The foot of a robot arm is open underneath, so that a fitter can reach the cables coiled inside. This cover closes the opening.

- Seat: a round recess in the foot's underside, 126 mm across and 6 mm deep, round a 105 mm opening. Four M3 threads lie on a 115 mm circle, 90° apart.
- The foot stands flat on a plate or table, so nothing may stand out of the recess.
- It keeps dust out and loose cables in. It carries no load beyond the cables' weight.
- It comes off only for cable work, with the arm unbolted.
- Indoors, out of sight.
- We need 300 a year.

Nothing here asks for a shape, only for a flat disc that stays inside its recess. It is cut by laser from S235 plate and zinc plated against rust, since paint would be wasted where nobody sees it.

The disc is 125 mm across, 0.5 mm smaller all round than the recess, so it drops in without fitting. It laps the 105 mm opening by 10 mm on every side.

At 4 mm thick it leaves 2 mm of the recess free. The button heads of M3 screws are 1.65 mm high and stay above the table, so the screw holes need no countersinks and the part is finished when it leaves the laser, apart from deburring and plating. The four holes are 3.4 mm wide.

CAD program (CadQuery, mm):

```python
"""Base bottom cover."""

import cadquery as cq

CLEAR = {2.5: 2.9, 3: 3.4, 4: 4.5, 5: 5.5, 6: 6.6, 8: 9}
WELL_RECESS = 126
WELL_COVER_T = 4
WELL_SCREWS = (115, 4, 3)

result = (
    cq.Workplane("XY")
    .circle(WELL_RECESS / 2 - 0.5)
    .extrude(WELL_COVER_T)
    .faces(">Z")
    .workplane()
    .polarArray(WELL_SCREWS[0] / 2, 45, 360, WELL_SCREWS[1])
    .hole(CLEAR[WELL_SCREWS[2]])
)
```
